In a wire cutter, an eccentric pin swings a forked lever, and this ring rolls between the pin and the fork. On the pin sits a drawn cup needle bearing, 55 x 63 x 28 mm, whose thin cup relies on the ring for its shape. The fork has flat, hardened flanks 88 mm apart. Above and below, fixed faces stand 30 mm apart. They are all that keeps the ring from sliding along the pin, and must never pinch it. Each cut presses the ring against one flank with up to 33.8 kN, and the pin turns once per cut at up to 540°/s in a chamber packed with grease. The machine is built 40 times a year with one ring each.

A drawn cup is only as round as its housing, so the ring needs a thick wall as well as a hard tread. I use the fork's full width: Ø87.9 outside leaves 0.1 mm of play, and a Ø62.96 bore presses on the 63 mm cup. That gives a 12.5 mm wall.

The ring is 29.4 mm wide, 0.3 short of each fixed face when centred. Nothing holds it there: it floats by 0.6 mm and will rub on one face or the other, so its ends must be flat and smooth. On the flat flank 33.8 kN gives 0.418 x √(33,800 x 206,000 / (28.4 x 44)) = 990 MPa of contact pressure. That calls for through-hardened 100Cr6.

It is turned from hollow bar, hardened, then ground in the bore, on the tread and on both ends, since hardening distorts a ring. Chamfers of 0.5 mm protect the tread's edges, and one end of the bore has the same chamfer to start the cup.

CAD program (build123d, mm):

```python
"""Crank roller."""

import math
from build123d import *

PRESS = 0.04  # a seat is so much under what is pressed into it
LEAD = 0.5  # lead-in chamfer
LEVER_T = 30
LEVER_GAP = 0.3
ROLLER_BEARING = (55, 63, 28)
ROLLER_D = 88


def rounded(*points):
    """A face through corners (x, y) or (x, y, radius)."""
    edges, ends = [], []
    for before, corner, after in zip(points[-1:] + points[:-1], points, points[1:] + points[:1]):
        at = Vector(*corner[:2])
        a, b = (Vector(*before[:2]) - at).normalized(), (Vector(*after[:2]) - at).normalized()
        radius, half = corner[2] if len(corner) > 2 else 0, math.radians(a.get_angle(b)) / 2
        reach = radius / math.tan(half) if radius else 0
        ends.append((at + a * reach, at + b * reach))
        if radius:
            edges.append(Edge.make_three_point_arc(ends[-1][0], at + (a + b).normalized() * (radius / math.sin(half) - radius), ends[-1][1]))
    edges += [Edge.make_line(a[1], b[0]) for a, b in zip(ends, ends[1:] + ends[:1]) if (a[1] - b[0]).length > 1e-6]
    face = Face(Wire.combine(edges)[0])
    return face if face.normal_at().Z > 0 else -face


def turned(*points, at=(0, 0), mode=Mode.ADD):
    """Revolves a profile of (radius, z) about an upright axis."""
    revolve(Pos(*at, 0) * (Plane.XZ * rounded(*points)), Axis((*at, 0), (0, 0, 1)), mode=mode)


r, hole, top = (ROLLER_D - 0.1) / 2, (ROLLER_BEARING[1] - PRESS) / 2, LEVER_T - 2 * LEVER_GAP
with BuildPart() as roller:
    turned((hole + LEAD, 0), (r - LEAD, 0), (r, LEAD), (r, top - LEAD), (r - LEAD, top), (hole, top), (hole, LEAD))

result = roller.part
```
